In a vacuum interrupter, the arc between the contacts throws off metal vapour and droplets. Below the contacts, a thin-walled steel bellows seals the moving stem and would soon be damaged. We want one part that shields it and also joins it to the stem.

1. Bellows: 40 mm bore, 56 mm outside, 56 mm long with the contacts closed and 45 mm open. Its upper end must be joined vacuum-tight to this part.
2. Stem: copper, 32 mm in diameter, with a 38 mm shoulder that rests on the part from above. This joint is made with silver-copper filler in a vacuum furnace.
3. Air inside the bellows presses stem and part upward with π/4 x 48² mm² x 0.1 N/mm² = 181 N.
4. The part moves 11 mm with the stem, 20,000 times, and must touch neither the bellows' folds nor the fixed parts, which begin 37 mm from the axis.
5. Yearly need: 2,400.

An upturned cup does both jobs. Its floor closes the gap between bellows and stem, and its skirt hangs over the folds.

It is spun from 1 mm stainless 304, which can be welded to the bellows and stands the furnace. It is nickel plated after that weld, because the filler would not wet bare stainless.

The 32.1 mm hole leaves 0.05 mm round the stem for the filler, and the stem's shoulder rests on the floor.

The skirt is 61 mm inside, 2.5 mm clear of the folds all round, so it can't rub on them. At 63 mm outside it keeps more than 5 mm from the fixed parts. It hangs 20 mm down, over the end of the bellows that is nearest to the arc. With the contacts open, 45 - 20 = 25 mm remain below it, so it never reaches the bottom of the bottle.

The part in FreeCAD (millimetres):

```python
"""Bellows shield."""

import math
import FreeCAD as App
import Part
from FreeCAD import Vector

STEM_D = 32

t = 1  # sheet thickness
r = 2  # inside bend radius
bore_r = STEM_D / 2 + 0.05
skirt_r = 30.5  # inside of the skirt
skirt_z = -20


def point(radius, level):
    return Vector(radius, 0, level)


def bend(radius):
    """Quarter arc from the flat top to the skirt."""
    u, v = skirt_r - r, -r
    reach = radius * math.sqrt(0.5)
    return Part.Arc(point(u, v + radius), point(u + reach, v + reach), point(u + radius, v)).toShape()


def line(start, end):
    return Part.LineSegment(point(*start), point(*end)).toShape()


# The section of the folded sheet, drawn in (radius, level)
section = Part.Wire([
    line((bore_r, 0), (skirt_r - r, 0)),
    bend(r),
    line((skirt_r, -r), (skirt_r, skirt_z)),
    line((skirt_r, skirt_z), (skirt_r + t, skirt_z)),
    line((skirt_r + t, skirt_z), (skirt_r + t, -r)),
    bend(r + t),
    line((skirt_r - r, t), (bore_r, t)),
    line((bore_r, t), (bore_r, 0)),
])

cup = Part.Face(section).revolve(Vector(0, 0, 0), Vector(0, 0, 1), 360)

result = cup
Part.show(result)
```
